Wire mesh closes the outfeed end of a door loader. Four level rails of one kind carry it between two posts, and one of them also holds a roller that supports doors on their way out.

- Posts: 40 mm square, 1,815 mm between centres.
- Mesh: welded wire, laid against the rails' inner faces.
- Roller: hung from two lugs on the outer face of one rail, 100 and 1,530 mm from the first post's face, with its axis 55 mm out from the rail's middle.
- Load on that rail: 343 N on the roller, from its own weight and half of a 57 kg door, whose middle passes 1,029 mm from the first post's face. The lowest rail shares a little of it through the upright; the upper two carry mesh only.
- Upright: 40 mm square tube, welded between the roller's rail and the lowest one, with its middle 715 mm from the first post's face.
- Sawdust settles on everything.
- Four per machine, 120 a year.

Square tube of the posts' own size, 40 mm, gives the mesh one flat plane to be tacked to. The clear gap is 1,815 − 40 = 1,775 mm, and the rail is sawn to that from S235 tube and welded between the posts.

I size all four for the one with the roller, so the shop cuts a single length. The door passes off centre, so the farther lug takes about 215 N, and the rail, reckoned without the upright's help, bends with about 47 N m. With a 2 mm wall the section has 3,470 mm³ and sees 14 MPa. The roller's 55 mm offset twists it with 19 N m, which the two ends share, at under 2 MPa.

The posts close both ends, so the tube needs a vent for welding: a 7 mm hole, 40 mm from one end. It goes in the underside, where sawdust cannot settle into it.

The model, in build123d:

```python
"""Long guard rail, along Y with Z up.

It runs between the last two posts in GUARD_POST_Y. The face of the first of these two lies at y = -1005.
"""

from build123d import *

VENT = 7  # lets air out of a tube that is welded shut
GUARD = (40, 40, 2)
GUARD_POST_Y = (-1680, -1025, 790)
X, Y, Z = Vector(1, 0, 0), Vector(0, 1, 0), Vector(0, 0, 1)
WAY = {"X": X, "Y": Y, "Z": Z}
CUT = Mode.SUBTRACT
FAR = 3100


def across(axis, at):
    return {"X": Plane.YZ.offset(at), "Y": Plane.XZ.offset(-at), "Z": Plane.XY.offset(at)}[axis]


def pull(sketch, axis, span, mode=Mode.ADD):
    extrude(sketch.sketch, amount=span[1] - span[0], dir=WAY[axis], mode=mode)


def tube(axis, section, span, centre=(0, 0)):
    wide, high, wall = section
    with BuildSketch(across(axis, span[0])) as sketch:
        with Locations(centre):
            RectangleRounded(wide, high, 2 * wall)
            RectangleRounded(wide - 2 * wall, high - 2 * wall, wall, mode=CUT)
    pull(sketch, axis, span)


def rounds(axis, d, span, points=((0, 0),), mode=Mode.ADD):
    with BuildSketch(across(axis, span[0])) as sketch:
        with Locations(*points):
            Circle(d / 2)
    pull(sketch, axis, span, mode)


def holes(axis, d, points=((0, 0),), span=(-FAR, FAR)):
    rounds(axis, d, span, points, CUT)


def between_posts(first, second):
    return first + GUARD[0] / 2, second - GUARD[0] / 2


axis = "Y"
section = GUARD
span = between_posts(*GUARD_POST_Y[1:])
vent = "Z"

with BuildPart() as part:
    tube(axis, section, span)
    if vent:
        spot = (0, span[0] + 40) if axis == "Z" or (axis, vent) == ("Y", "Z") else (span[0] + 40, 0)
        holes(vent, VENT, [spot], (0, FAR) if vent == "Y" else (-FAR, 0))

result = part.part
```
